This part holds the fixed upright axle of a robot arm 125 mm above its pedestal and shelters the electrics behind it. From the axis at foot level, the axle brings a 132 mm spigot 5 mm long, twelve M12 threads on a 112 mm circle and an 8 mm pin at radius 56; the pedestal offers M16 threads 242 mm in front and 97 behind, 200 to each side, and 20 mm pins 8 in front, 212 to each side; a 24 mm stop pin stands 202 in front, and two size 16B inlets (window 82 x 35, screws 103 x 32), a 100 x 160 mm circuit board and a 30 mm harness rising through the axle need room. So do an 18 mm bundle of motor leads beside the harness, a backup battery (screws 80 apart), a brake release pad (18 mm throat, screws 60 apart), an M20 signal connector, an M14 air inlet, three 22 mm spare ports and two M6 earth screws, one in the bay and one on the back face. With the arm's turn at zero, a pin under the arm, 173 mm from the axis, stands 43° off straight back, on the left seen from behind, and the base needs a mark in line with it. The arm turns above 136 mm within a 116 mm radius and above 142 mm outside it, loads the axle with up to 1,400 N m in coolant mist, and sells 2,000 times a year.

The shape is a low dome with a cable bay behind it, full of hollows. Sand-cast iron gives that in one piece, and weight low down does no harm. One core forms the well under the axle, the cable tunnel and the bay.

The axle stands on a web 35 mm thick, screwed from below. Turning at 1,400 N m puts 1,400 / 0.056 / 12 = 2.1 kN on each M12, which the clamped joint carries by friction. Tipping pulls the front foot bolt with 1,400 / 0.339 = 4.1 kN, so each bolt sits in a pocket on 35 mm of solid iron.

The rim is milled back 3 mm on each side between the front bolt and the rear pair, so the base rests mainly on its front and its rear. The inlets sit on slopes at 48.5°, one on each side of the bay, so their plugs point up and back. Ribs between open pockets stiffen the dome from below.

The model, in CadQuery:

```python
"""Base."""

import math
import cadquery as cq


def polar(radius, angle, centre=(0, 0)):
    return centre[0] + radius * math.cos(math.radians(angle)), centre[1] + radius * math.sin(math.radians(angle))


def ring(diameter, count, start=0, centre=(0, 0)):
    return [polar(diameter / 2, start + 360 * k / count, centre) for k in range(count)]


def oblong(u0, u1, v0, v1, radius=0):
    """An outline is a list of corners (u, v, radius), anticlockwise."""
    return [(u0, v0, radius), (u1, v0, radius), (u1, v1, radius), (u0, v1, radius)]


def both(*points):
    return [(u, side * v) for u, v in points for side in (-1, 1)]


def swung(corners, angle, centre=(0, 0)):
    """An outline turned about its origin and set on a centre."""
    return [(*polar(math.hypot(u, v), angle + math.degrees(math.atan2(v, u)), centre), radius) for u, v, radius in corners]


def mirrored(corners):
    return [(u, -v, radius) for u, v, radius in corners[::-1]]


def notch(face, level, start, end, angle, depth=2):
    """A synchronising mark along a ray. The two marks of a joint line up where its axis is at 0, and its turn counter is set there"""
    return ("pocket", face, level, level - depth, swung(oblong(start, end, -2, 2, 2), angle))


O = (0, 0)
COARSE = {3: 0.5, 4: 0.7, 5: 0.8, 6: 1, 8: 1.25, 10: 1.5, 12: 1.75, 16: 2}
STOCK, LEAD_IN, DRILL_POINT = 3, 0.5, 118
BASE_CAP = (170, 15)
FOOT_BOLTS, FOOT_PINS, FOOT_HEIGHT = [(-242, 0), *both((97, 200))], both((-8, 212)), 35
BASE_CENTRE, BASE_RADIUS, BASE_TOP, BASE_WEB = (-24, 0), 242, 125, 90
BASE_DOME = [(0, -STOCK, 0), (BASE_RADIUS, -STOCK, 0), (238, 86, 20), (196, 90, 0), (190, 95, 4), (100, 104, 0), (0, 104, 0)]
BASE_NECK = [(0, 90, 0), (112, 90, 0), (112, 100, 0), (94, 106, 8), (92, 130 + STOCK, 0), (0, 130 + STOCK, 0)]
BAY, BAY_ROOM, WING_WIDTH = oblong(112, 340, -172, 172, 10), oblong(138, 322, -150, 150, 14), 228
WING_ROWS = [(10, 135, 323, 0.5), (40, 137, 322, 1.5), (BASE_TOP + 2, 143, 245, 4)]  # height, front, back, draw-in of the sides
SLOPE_MIDDLE, SLOPE_ANGLE, HOODS = (283, 0, 82), 48.5, both((0, 199))
SLOPE = cq.Location(SLOPE_MIDDLE, (0, 1, 0), SLOPE_ANGLE)
INLET_HOLES = both((-51.5, 16), (51.5, 16))
INLET_WINDOW = oblong(-42.5, 42.5, -18, 18, 5)
INLET_SCREWS = [(u, y + v) for _, y in HOODS for u, v in INLET_HOLES]
# A cut is its kind, face, top, floor and outline, or for holes their points and diameter
SLOPE_CUTS = [
    ("pocket", "+Z", 2, 0, oblong(-72, 72, -242, -177, 11)),
    ("pocket", "+Z", 2, 0, oblong(-72, 72, 177, 242, 11)),
    ("tap", "+Z", 0, -8, INLET_SCREWS, 4)]
BASE_POCKETS = [
    [(-224, 22, 12), (-98, 22, 12), (-78, 66, 12), (-158, 150, 12), (-205, 95, 80)],
    [(-140, 164, 12), (-79, 100, 12), (40, 100, 12), (40, 182, 12), (-70, 188, 80)],
    oblong(54, 124, 84, 162, 12)]
BASE_POCKETS += [mirrored(pocket) for pocket in BASE_POCKETS]
FOOT_RELIEF, PIN_RECESS = [(-280, 44, 11), (-190, 44, 11), (-100, 130, 0), (62, 130, 11), (62, 260, 11), (-280, 260, 11)], 78
BASE_LID_SCREWS = both((230, 161), (126, 150), (331, 150), (331, 50))
BASE_AXLE_SCREWS, BASE_AXLE_PIN, BASE_SPIGOT = ring(112, 12, 15), (56, 0), 132
STOP_PIN, STOP_PIN_FOOT = (-202, 0), 93
STOP_PIN_SHANK, STOP_PIN_DEPTH = 24, 35
SYNC_POST, SYNC_TOP, SYNC_ANGLE = oblong(95, 110, -107, -89, 3), 138, -43
BOARD_AT = (215, 0)
BOARD_LEVEL = 22
BOARD_HOLES = both((-44, 74), (44, 74), (-44, 25), (44, 25))
BOARD_SCREWS = [(BOARD_AT[0] + u, BOARD_AT[1] + v) for u, v in BOARD_HOLES]
BATTERY_AT, BATTERY_HOLES, RELEASE_AT, RELEASE_HOLES = (292, 60), both((0, 40)), (184, -199), [(-30, 0), (30, 0)]
BATTERY_SCREWS = [(BATTERY_AT[0] + u, BATTERY_AT[1] + v) for u, v in BATTERY_HOLES]
RELEASE_SCREWS = [(RELEASE_AT[0] + u, RELEASE_AT[1] + v) for u, v in RELEASE_HOLES]
BASE_BACK, SIGNAL_INLET, AIR_INLET, EARTH_STUD = 337, (-70, 94), (-22, 102), (160, 78)
OPTION_SCREWS = [(20, 82), (20, 108), (136, 82), (136, 108)]
OPTION_PORTS = [(48, 95), (78, 95), (108, 95)]
BUNDLE, BRANCH, BRANCH_ASIDE = 30, 18, 29  # the arm's harness, and beside it the leads of motors 1 and 2
CLIP_REACH = {size: size / 2 + 11 for size in (BUNDLE, BRANCH)}  # of a clamp, from its screw to its eye
BASE_CLIP, BASE_BOND, BASE_CLIP_LEVEL = (149, CLIP_REACH[BUNDLE]), (296, -70), 32.5
BRANCH_CLIP, BRANCH_CLIP_LEVEL = (BASE_CLIP[0], -BRANCH_ASIDE - CLIP_REACH[BRANCH]), BASE_CLIP_LEVEL + (BUNDLE - BRANCH) / 2
BASE_CUTS = [
    ("counterbore", "+Z", BASE_CLIP_LEVEL + 2, BASE_CLIP_LEVEL, [BASE_CLIP, BASE_BOND], 18),
    ("counterbore", "+Z", BRANCH_CLIP_LEVEL + 2, BRANCH_CLIP_LEVEL, [BRANCH_CLIP], 18),
    ("face", "-Z", -STOCK, 0, oblong(-272, 346, -246, 246)),
    ("pocket", "-Z", 0, 3, FOOT_RELIEF),
    ("pocket", "-Z", 0, 3, mirrored(FOOT_RELIEF)),
    ("seat", "-Z", 0, BASE_CAP[1] + 1, [O], BASE_CAP[0]),
    ("counterbore", "-Z", BASE_WEB - STOCK, BASE_WEB, [O], 140),
    ("pocket", "+Z", 130 + STOCK, 130, oblong(-100, 100, -100, 100, 100)),
    ("pocket", "+Z", BASE_TOP + STOCK, BASE_TOP, oblong(111, 352, -236, 236, 11)),
    notch("+Z", SYNC_TOP, 126, 156, SYNC_ANGLE),
    ("pocket", "+Z", BASE_TOP, 64, oblong(BASE_BACK, 362, -186, 186, 11)),
    ("seat", "+Z", 130, BASE_TOP, [O], BASE_SPIGOT),
    ("ream", "+Z", BASE_TOP, BASE_TOP - 11, [BASE_AXLE_PIN], 8),
    ("drill", "+Z", BASE_TOP, BASE_WEB - 1, BASE_AXLE_SCREWS, 13.5),
    ("counterbore", "+Z", FOOT_HEIGHT + 2, FOOT_HEIGHT, FOOT_BOLTS, 34),
    ("drill", "-Z", 0, FOOT_HEIGHT + 2, FOOT_BOLTS, 18),
    ("counterbore", "+Z", 96, PIN_RECESS, FOOT_PINS, 44),
    ("ream", "-Z", 0, PIN_RECESS + 1, FOOT_PINS, 20),
    ("counterbore", "+Z", 100, STOP_PIN_FOOT, [STOP_PIN], 36),
    ("ream", "+Z", STOP_PIN_FOOT, STOP_PIN_FOOT - STOP_PIN_DEPTH - 2, [STOP_PIN], STOP_PIN_SHANK),
    ("tap through", "+Z", BASE_TOP, BASE_TOP - 12, BASE_LID_SCREWS[:2], 6),
    ("tap", "+Z", BASE_TOP, BASE_TOP - 12, BASE_LID_SCREWS[2:], 6),
    ("drill", "+Z", BASE_TOP, 104, [RELEASE_AT], 20),
    ("tap", "+Z", BASE_TOP, BASE_TOP - 8, RELEASE_SCREWS, 4),
    ("counterbore", "+Z", BOARD_LEVEL + 2, BOARD_LEVEL, BOARD_SCREWS + BATTERY_SCREWS, 18),
    ("tap", "+Z", BOARD_LEVEL, BOARD_LEVEL - 8, BOARD_SCREWS + BATTERY_SCREWS, 4)]
BASE_JIG_CUTS = [
    ("tap", "+Z", BASE_CLIP_LEVEL, BASE_CLIP_LEVEL - 12, [BASE_CLIP, BASE_BOND], 6),
    ("tap", "+Z", BRANCH_CLIP_LEVEL, BRANCH_CLIP_LEVEL - 12, [BRANCH_CLIP], 6),
    ("tap through", "+X", BASE_BACK, 321, [SIGNAL_INLET], 20),
    ("tap through", "+X", BASE_BACK, 321, [AIR_INLET], 14),
    ("drill", "+X", BASE_BACK, 320, OPTION_PORTS, 22),
    ("tap", "+X", BASE_BACK, BASE_BACK - 8, OPTION_SCREWS, 4),
    ("tap", "+X", BASE_BACK, BASE_BACK - 13, [EARTH_STUD], 6)]


def at(face, level, point):
    """The place at a point of a level, with its z out of that face."""
    if face == "+X":
        return cq.Location(cq.Plane((level, *point), (0, 1, 0), (1, 0, 0)))
    return cq.Location(cq.Plane((*point, level), (1, 0, 0), (0, 0, -1 if face == "-Z" else 1)))


def rounded_corners(corners, inset=0):
    """For each corner of an outline that is drawn in by inset: where its arc starts, passes and ends."""
    points, out = [cq.Vector(u, v, 0) for u, v, _ in corners], []
    for k, (p, (_, _, radius)) in enumerate(zip(points, corners)):
        a, b = (p - points[k - 1]).normalized(), (points[(k + 1) % len(points)] - p).normalized()
        turn = math.atan2(a.cross(b).z, a.dot(b))
        p = p + (b - a) * (inset / math.sin(turn))
        radius = max(radius - math.copysign(1, turn) * inset, min(radius, 2)) if radius else 0
        leg = radius * math.tan(abs(turn) / 2)
        out.append((p - a * leg, p + (b - a).normalized() * (radius * (1 / math.cos(turn / 2) - 1)), p + b * leg))
    return out


def outline(sketch, corners, inset=0):
    """An outline drawn as a closed wire on a workplane."""
    arcs = rounded_corners(corners, inset)
    sketch = sketch.moveTo(arcs[0][0].x, arcs[0][0].y)
    for (start, middle, end), (following, _, _) in zip(arcs, arcs[1:] + arcs[:1]):
        if (end - start).Length > 1e-6:
            sketch = sketch.threePointArc((middle.x, middle.y), (end.x, end.y))
        if (following - end).Length > 1e-6:
            sketch = sketch.lineTo(following.x, following.y)
    return sketch.close()


def level_plane(level):
    return cq.Workplane("XY", origin=(0, 0, level))


def rods(start, end, points, diameter):
    return level_plane(start).pushPoints(points).circle(diameter / 2).extrude(end - start)


def drafted(corners, levels, edge=0):
    """An outline lofted through (level, inset) pairs; edge rounds the rim of the last."""
    sections = [outline(level_plane(level), corners, inset).val() for level, inset in levels]
    body = cq.Workplane(obj=cq.Solid.makeLoft(sections, True))
    if edge:
        body = body.faces(">Z" if levels[-1][0] > levels[0][0] else "<Z").edges().fillet(edge)
    return body


def spun(corners, centre=O):
    """An outline of (radius, level, corner) revolved about the z of a centre."""
    return outline(cq.Workplane("XZ", origin=(*centre, 0)), corners).revolve(360, (0, 0, 0), (0, 1, 0))


def pilot(kind, depth, d):
    """Diameter and full depth of the drilled hole that a feature starts from."""
    if kind == "tap":
        return round(d - COARSE[d] + 0.01, 1), depth + 2.5 * COARSE[d]
    if kind == "ream":
        return d - (0.2 if d <= 13 else 0.5), depth + 1
    return d, depth


def hole_section(kind, depth, d):
    r = d / 2
    if kind == "seat":
        return [(0, 0), (r + LEAD_IN, 0), (r, -LEAD_IN), (r, -depth), (0, -depth)]
    if kind in ("counterbore", "tap through"):
        return [(0, 0), (r, 0), (r, -depth), (0, -depth)]
    drill, drilled = pilot(kind, depth, d)
    under = [(drill / 2, -depth), (drill / 2, -drilled)] if drilled > depth else []
    return [(0, 0), (r, 0), (r, -depth), *under, (0, -drilled - drill / 2 / math.tan(math.radians(DRILL_POINT / 2)))]


def machine(body, cuts, place=cq.Location()):
    tools = []
    for kind, face, top, floor, where, *d in cuts:
        if kind in ("face", "pocket"):
            tools.append(outline(level_plane(floor), where).extrude(top - floor, clean=False).val())
        else:
            section = hole_section(kind, abs(top - floor), *d)
            hole = cq.Workplane("XZ").polyline(section).close().revolve(360, (0, 0, 0), (0, 1, 0)).val()
            tools += [hole.moved(at(face, top, p)) for p in where]
    return body.cut(cq.Workplane().newObject([tool.moved(place) for tool in tools]), clean=False)


def base_skin():
    skin = spun(BASE_DOME, BASE_CENTRE)
    for x0, x1, y0, y1 in ((-300, -221, -28, 28), (62, 150, -270, -176), (62, 150, 176, 270)):  # bolt pockets
        skin = skin.cut(drafted(oblong(x0, x1, y0, y1, 14), [(110, -4), (FOOT_HEIGHT + 1, 0)], edge=3))
    wings = [outline(level_plane(z), oblong(x0, x1, -WING_WIDTH + drawn, WING_WIDTH - drawn, 4)).val() for z, x0, x1, drawn in WING_ROWS]
    return (
        skin.union(spun(BASE_NECK))
        .union(drafted(oblong(30, 160, -WING_WIDTH + 1, WING_WIDTH - 1, 8), [(-STOCK, 0), (FOOT_HEIGHT + 1, 1.2)]))
        .union(drafted(BAY, [(-STOCK, -2), (BASE_TOP + STOCK, 0.5)]))
        .union(drafted(SYNC_POST, [(90, -1), (SYNC_TOP, 0)]))
        .union(drafted(swung(SYNC_POST, 0, (8, 0)), [(90, 1), (BASE_TOP - STOCK, 1.8)]))
        .union(drafted(oblong(134, 340, -WING_WIDTH - 1, WING_WIDTH + 1, 6), [(-STOCK, 0), (18, 0.6)], edge=3))
        .union(cq.Workplane(obj=cq.Solid.makeLoft(wings, True)))
    )


def base_rooms():
    """The well under axle 1, the cable tunnel, the connector bay with its two wings, and the pockets between the ribs"""
    rooms = outline(level_plane(12), BAY_ROOM).extrude(BASE_TOP + STOCK - 12)
    wings = [(152, 14, 6), (306, 14, 6), (306, 37, 6), (239, 113, 6), (152, 113, 6)]
    rooms = rooms.union(outline(cq.Workplane("XZ", origin=(0, 215, 0)), wings).extrude(430))
    for point in HOODS:  # windows for the inlets
        window = cq.Workplane(cq.Plane(SLOPE)).workplane(offset=5)
        rooms = rooms.union(outline(window, swung(INLET_WINDOW, 0, point)).extrude(-23))
    rooms = (
        rooms.cut(rods(12, BOARD_LEVEL + 2, BOARD_SCREWS + BATTERY_SCREWS, 10))
        .union(outline(cq.Workplane("YZ", origin=(50, 0, 0)), oblong(-70, 70, 22, 80, 12)).extrude(95))
        .cut(rods(12, BASE_CLIP_LEVEL + 2, [BASE_CLIP, BASE_BOND], 15))
        .cut(rods(12, BRANCH_CLIP_LEVEL + 2, [BRANCH_CLIP], 15))
        .union(rods(-STOCK, BASE_WEB - STOCK, [O], BASE_CAP[0] - 2 * STOCK))
        .union(rods(80, 130 + STOCK, [O], 82))
    )
    for pocket in BASE_POCKETS:
        rooms = rooms.union(drafted(pocket, [(-STOCK, -3), (78, 0)], edge=6))
    return rooms


base = base_skin().cut(base_rooms())
base = machine(base, BASE_CUTS + BASE_JIG_CUTS)
base = machine(base, SLOPE_CUTS, SLOPE)

result = base
```
